Please design the lid of a small liquid nitrogen can that hangs inside a vacuum vessel on our microscope. The can is copper, with a bore of 68 mm. The lid closes it level with the rim and stays on for good. A thin stainless tube, 18 mm outside, comes up through the lid's centre. The can hangs from this tube and is filled through it.

The tube is open to the room, so the can holds 1 bar while the space round it is vacuum. A copper finger on the can's side also tilts it with about 1.4 N m, and this passes through the lid into the tube. The lid cycles between room temperature and -196 °C, and both joints must stay leak tight. One goes into each of 60 instruments a year.

A flat ring is enough here, laser cut from 2 mm 316 sheet, turned to size at both edges and brazed to can and tube.

- **Thickness:** pressure bends the lid outward. For a disc held at its rim, 1.24 x 0.1 MPa x 34²/2² gives 36 MPa, and a central hole doubles that to about 72 MPa. Annealed 316 yields near 200 MPa, which leaves room for the finger's tilting load. At 1 mm the pressure alone would give four times as much, about 290 MPa, and the lid would yield.
- **Material:** copper would match the can, but brazing softens it until it yields at roughly 50 MPa, less than the pressure asks.
- **Joints:** the outside is 67.9 mm in a 68 mm bore, and the hole 18.1 mm round an 18 mm tube. Both leave 0.05 mm all round, a gap that draws braze in and fills completely. The laser alone can stray by 0.1 mm on a diameter, enough to close this gap, and its edge is rough. So it leaves 0.5 mm of metal at the rim and in the hole, which is turned off.

The lid is polished once the tube is in.

The part in build123d (millimetres):

```python
"""Can cover."""

from functools import cache
from build123d import *

ADD = Mode.ADD
CUT = Mode.SUBTRACT
FLOOR = Location()
CAN_D = 72
CAN_WALL = 2
CAN_NECK = (18, 17.4)


def disc(d, low, high, mode=ADD, place=FLOOR):
    with Locations(place * Pos(0, 0, (low + high) / 2)):
        Cylinder(d / 2, high - low, mode=mode)


@cache
def make_ring(outside, bore, length):
    """A ring, or a plain disc if bore is 0, from z = 0 up. The lid's upper face, at z = 2, lies level with the can's rim."""
    with BuildPart() as ring:
        disc(outside, 0, length)
        if bore:
            disc(bore, 0, length, CUT)
    return ring.part


result = make_ring(CAN_D - 2 * CAN_WALL - 0.1, CAN_NECK[0] + 0.1, CAN_WALL)
```
